In an underwater gripper, a hydraulic cylinder of 45 mm bore opens and closes the jaws. With the jaws shut, its piston's front face is 43 mm from the nose of the gland. The jaws are fully open after 19.5 mm of travel, and going further would overrun their linkage. The stroke must end there, inside the cylinder.

The rod is 19.94 mm. The piston's front face is a flat boss of 34 mm, and the gland's nose is flat from the 20 mm rod hole outward. Oil for closing enters through a 4 mm hole in the bore's wall, 19 mm from the gland's nose, and must still get in at the end of the stroke. At the stop, 207 bar on the piston press with 32.9 kN. Oil all round; 20 a year.

A spacer on the rod, ahead of the piston, sets the end of the stroke by its length alone: 43 - 19.5 = 23.5 mm. It is a plain tube, turned from phosphor bronze, which won't score the rod or the gland.

The outside diameter is 30 mm. That lies wholly on the piston's 34 mm boss and leaves 7.5 mm to the cylinder wall. At full opening the tube stands right across from the oil hole, and this gap lets the oil in to close the jaws again.

After the 0.5 mm chamfers, each end face is a ring from 21 to 29 mm, or 314 mm². The stop load puts 32,900 / 314 = 105 MPa on it, which bronze bar bears.

The bore is reamed to 20 mm. The 0.03 mm left all round takes a film of adhesive that keeps the tube against the piston.

The model, in CadQuery:

```python
"""Stop tube. Is bonded to the rod ahead of the piston, and ends the stroke with the jaws wide open."""

from math import cos, radians, sin
import cadquery as cq


def polar(r, angle, about=(0, 0)):
    return about[0] + r * cos(radians(angle)), about[1] + r * sin(radians(angle))


EDGE = 0.5
ROD_D = 20
GLAND_LENGTH = 40
SHAFT_FACE = 209
JAW_GLAND_Z = SHAFT_FACE - GLAND_LENGTH
JAW_PISTON_FACE = 126
LINK_SWING = 44
DRIVE_PIVOT = (38, 23)
TOE = 26


def toe_at(opening):
    return polar(TOE, 180 + LINK_SWING / 2 - opening, DRIVE_PIVOT)


JAW_STROKE = toe_at(LINK_SWING)[1] - toe_at(0)[1]
STOP_LENGTH = round(JAW_GLAND_Z - JAW_PISTON_FACE - JAW_STROKE, 1)

result = (
    cq.Workplane("XY")
    .circle(30 / 2)
    .circle(ROD_D / 2)
    .extrude(STOP_LENGTH)
    .faces("<Z or >Z")
    .edges()
    .chamfer(EDGE)
)
```
